Two loading stations swing round the fixed column of a painting robot. The part asked for joins their beams to the gear and bearing that turn them.

Datum: the column's axis and the gear's top face; y points along the beams.

- Column: 169.85 diameter, with a lip seal 170 × 200 × 15 on it.
- Gear: sixteen M8 screws pass it on a 260 circle into the bearing; two 8 mm dowels stand on that circle at 11.25° and 191.25°.
- Beams: 150 wide, hung below from y = ±280 outward, with holes at x = ±55, y = ±305, ±355, ±405 and two 8 mm dowels each, at (55, 330) and (−55, 380), and at (−55, −330) and (55, −380).
- A 16 mm conduit drops into each beam at y = ±360; a thicker one slides over the top face.
- A 16 mm stop pin hangs at (0, 198).
- Guard: a skirt, 458 outside and 2 thick, is welded on from below. It surrounds the gear and its pinion, which reaches 225 from the axis.
- Top face: two M8 home flags at (±108, 0) and a conduit tee on M4 screws at (±24, 249). From the tee the near tray's conduit runs round at radius 195 to the beam at −y, in clips on M4 screws at (−212, 0) and (−17, −285). Two M8 eyes lift the part.
- Each loaded station pulls down 600 N at y = ±900.
- Yearly need: 120. Solvent booth.

Everything here lies in one plane, so a single laser-cut plate of S235 does it, milled, drilled and reamed afterwards. A 460 mm disc covers gear, pinion and bearing and carries the skirt. Two tongues, 150 wide like the beams, run out to 430 mm and meet the disc in radii of 60.

Thickness comes from the tongue at its first screws: 600 N × 0.595 m = 357 N m. A 20 mm plate keeps about 8900 mm³ there, so it sees 40 MPa. It also takes 13 mm of M8 thread from below without breaking through.

The seal sits in a 200 mm bore from below, 15 deep. A 5 mm lip with a 174 mm hole covers it and clears the column by 2 mm. The bearing screws are countersunk, so the conduit slides over them. Slots of 90 × 22 let the branches down into the beams. One gear dowel gets a round hole and the other a slot that points at it, so both enter despite scatter in their distance.

CAD program (FreeCAD, mm):

```python
"""Hub."""

import math
import FreeCAD as App
import Part
from FreeCAD import Vector

LEAD_IN = 0.5
EDGE_BREAK = 0.3  # on cut edges that a hand meets
SLOT_TRAVEL = 2  # a dowel's slot is so much longer than wide
PITCH = {3: 0.5, 4: 0.7, 5: 0.8, 6: 1, 8: 1.25, 10: 1.5, 12: 1.75}
CLEAR = {3: 3.4, 4: 4.5, 5: 5.5, 6: 6.6, 8: 9, 10: 11, 12: 13.5}
SUNK_HEAD = 2.24  # ISO 10642, by the thread's diameter
HOSE_D = 16
CLIP_FOOT = 9
CLIP_LEG = HOSE_D / 2 + CLIP_FOOT
STOP_PIN = (16, 70)
STOP_SEAT = STOP_PIN[0] - 0.02  # reamed under size, since the pin hangs in it by the press alone
WAYS = {"+Z": Vector(0, 0, 1), "-Z": Vector(0, 0, -1)}


def ring(d, count, start=0, at=(0, 0)):
    turns = [math.radians(start + 360 * k / count) for k in range(count)]
    return [(at[0] + d / 2 * math.cos(t), at[1] + d / 2 * math.sin(t)) for t in turns]


def turned(way, level, places, points):
    """Solids of revolution that go down into a face, from their radii and heights."""
    profile = [Vector(u, 0, v) for u, v in [(0, 0)] + points + [(0, 0)]]
    shape = Part.Face(Part.makePolygon(profile)).revolve(Vector(0, 0, 0), Vector(0, 0, 1), 360)
    turn = App.Rotation(Vector(0, 0, 1), WAYS[way])
    return [shape.transformed(App.Placement(Vector(x, y, level), turn).toMatrix()) for x, y in places]


def slot_face(travel, d):
    h, r = travel / 2, d / 2
    return Part.Face(Part.Wire([
        Part.LineSegment(Vector(-h, -r, 0), Vector(h, -r, 0)).toShape(),
        Part.Arc(Vector(h, -r, 0), Vector(h + r, 0, 0), Vector(h, r, 0)).toShape(),
        Part.LineSegment(Vector(h, r, 0), Vector(-h, r, 0)).toShape(),
        Part.Arc(Vector(-h, r, 0), Vector(-h - r, 0, 0), Vector(-h, -r, 0)).toShape(),
    ]))


def drilled_depth(depth, through=False, pitch=0):
    """How deep a hole has the drill's full diameter."""
    return depth + (1 if through else math.ceil(3 * pitch) if pitch else 0.5)


def plain(way, level, places, d, depth, counter=None):
    """Counter is the diameter and depth of a counterbore; with no depth, a countersink."""
    deep = drilled_depth(depth, True)
    points = [(d / 2, 0)]
    if counter:
        wide, sunk = counter
        points = [(wide / 2, 0), (wide / 2, -sunk), (d / 2, -sunk)] if sunk else [(wide / 2, 0), (d / 2, (d - wide) / 2)]
    return turned(way, level, places, points + [(d / 2, -deep), (0, -deep)])


def tapped(way, level, places, d, depth):
    core, deep = (d - PITCH[d]) / 2, drilled_depth(depth, pitch=PITCH[d])
    return turned(way, level, places, [(d / 2, 0), (d / 2, -depth), (core, -depth), (core, -deep), (0, -deep - 0.6 * core)])


def reamed(way, level, places, d, depth, through=False):
    core, deep = (d - 0.2) / 2, drilled_depth(depth, through)
    end = [(0, -deep)] if through else [(core, -deep), (0, -deep - 0.6 * core)]
    return turned(way, level, places, [(d / 2, 0), (d / 2, -deep)] + end)


def dowel_slot(way, level, dowels, d, depth):
    """Of two dowels, or a pilot and a dowel, the first stands in a round hole and the second in this slot, which points at it: so both go in, however their distance scatters."""
    toward, at = dowels
    angle = math.degrees(math.atan2(toward[1] - at[1], toward[0] - at[0]))
    shape = slot_face(SLOT_TRAVEL, d).extrude(WAYS[way] * -depth)
    place = App.Placement(Vector(at[0], at[1], level), App.Rotation(Vector(0, 0, 1), angle))
    return [shape.transformed(place.toMatrix())]


def bore(way, level, at, d, depth):
    r = d / 2
    return turned(way, level, [at], [(r + LEAD_IN, 0), (r, -LEAD_IN), (r, -depth), (0, -depth)])


SLEW_BORE = 170
SLEW_OUTER_RING = ring(260, 16)
HUB_T = 20
HUB_D = 460
HUB_HOLE = 174
HUB_SEAL = (SLEW_BORE, 200, 15)
A7_STOP_RADIUS = 198
HUB_DOWELS = ring(260, 2, 11.25)
BEAM_W = 150
TONGUE, TONGUE_R, HUB_BLEND = 430, 25, 60
TONGUE_SCREWS = [(x, y) for x in (-55, 55) for y in (305, 355, 405)]
TONGUE_DOWELS = [(55, 330), (-55, 380)]
TONGUE_SLOT = (360, 90, 22)  # for the conduit: middle, length, width
FLAG_PLACES, HUB_LEAD = ring(216, 2), 195  # the flags pass inside the conduit to the near tray
TEE_Y = 225
TEE_SCREWS = [(-24, 24), (24, 24)]
HUB_RING = plain("+Z", HUB_T, SLEW_OUTER_RING, CLEAR[8], HUB_T, (SUNK_HEAD * 8, 0))
HUB_FLAGS = tapped("+Z", HUB_T, FLAG_PLACES, 8, 12)
HUB_CLIPS = tapped("+Z", HUB_T, [(-CLIP_LEG, -285), (-HUB_LEAD - CLIP_LEG, 0)], 4, 9)
HUB_TEE = tapped("+Z", HUB_T, [(x, y + TEE_Y) for x, y in TEE_SCREWS], 4, 9)
HUB_EYES = tapped("+Z", HUB_T, ring(440, 2, 15), 8, 12)  # for two lifting eyes
HUB_SEAL_BORE = bore("-Z", 0, (0, 0), HUB_SEAL[1], HUB_SEAL[2])
BEAM_DOWEL = (8, 12)  # half of it is pressed into the steel
HUB_HOLES = [HUB_RING, HUB_FLAGS, HUB_CLIPS, HUB_TEE, HUB_EYES, reamed("-Z", 0, HUB_DOWELS[:1], 8, 14), reamed("-Z", 0, [(0, A7_STOP_RADIUS)], STOP_SEAT, HUB_T, True),
             reamed("-Z", 0, [(s * x, s * y) for x, y in TONGUE_DOWELS for s in (1, -1)], BEAM_DOWEL[0], BEAM_DOWEL[1] / 2),
             tapped("-Z", 0, [(x, s * y) for x, y in TONGUE_SCREWS for s in (1, -1)], 8, 13)]
HUB_SLOT = dowel_slot("-Z", 0, HUB_DOWELS, 8, 14)


def hub_outline():
    r, side = HUB_D / 2, BEAM_W / 2
    # the blends touch the disc and the tongue's sides
    reach = r + HUB_BLEND
    blend_x = side + HUB_BLEND
    blend_y = math.sqrt(reach ** 2 - blend_x ** 2)
    half = math.atan2(blend_y, blend_x) / 2
    foot_x, foot_y = blend_x * r / reach, blend_y * r / reach
    mid_x, mid_y = blend_x - HUB_BLEND * math.cos(half), blend_y - HUB_BLEND * math.sin(half)
    corner_x, corner_y = side - TONGUE_R, TONGUE - TONGUE_R
    bulge = TONGUE_R * math.sqrt(0.5)
    edges = []
    # each half runs counterclockwise from the disc around one tongue
    for s in (1, -1):
        edges += [
            Part.Arc(Vector(s * foot_x, -s * foot_y, 0), Vector(s * r, 0, 0), Vector(s * foot_x, s * foot_y, 0)).toShape(),
            Part.Arc(Vector(s * foot_x, s * foot_y, 0), Vector(s * mid_x, s * mid_y, 0), Vector(s * side, s * blend_y, 0)).toShape(),
            Part.LineSegment(Vector(s * side, s * blend_y, 0), Vector(s * side, s * corner_y, 0)).toShape(),
            Part.Arc(Vector(s * side, s * corner_y, 0), Vector(s * (corner_x + bulge), s * (corner_y + bulge), 0), Vector(s * corner_x, s * TONGUE, 0)).toShape(),
            Part.LineSegment(Vector(s * corner_x, s * TONGUE, 0), Vector(-s * corner_x, s * TONGUE, 0)).toShape(),
            Part.Arc(Vector(-s * corner_x, s * TONGUE, 0), Vector(-s * (corner_x + bulge), s * (corner_y + bulge), 0), Vector(-s * side, s * corner_y, 0)).toShape(),
            Part.LineSegment(Vector(-s * side, s * corner_y, 0), Vector(-s * side, s * blend_y, 0)).toShape(),
            Part.Arc(Vector(-s * side, s * blend_y, 0), Vector(-s * mid_x, s * mid_y, 0), Vector(-s * foot_x, s * foot_y, 0)).toShape(),
        ]
    return Part.Face(Part.Wire(edges))


part = hub_outline().extrude(Vector(0, 0, HUB_T))
openings = [Part.makeCylinder(HUB_HOLE / 2, HUB_T + 2, Vector(0, 0, -1))]
middle, length, width = TONGUE_SLOT
conduit = slot_face(length - width, width).extrude(Vector(0, 0, HUB_T + 2))
for y in (middle, -middle):
    place = App.Placement(Vector(0, y, -1), App.Rotation(Vector(0, 0, 1), 90))
    openings.append(conduit.transformed(place.toMatrix()))
part = part.cut(openings).Solids[0]

# all edges of the top and bottom faces
part = part.makeChamfer(EDGE_BREAK, [e for e in part.Edges if e.BoundBox.ZLength < 0.1])

cutters = HUB_SEAL_BORE + HUB_SLOT
for holes in HUB_HOLES:
    cutters += holes

result = part.cut(cutters)
Part.show(result)
```
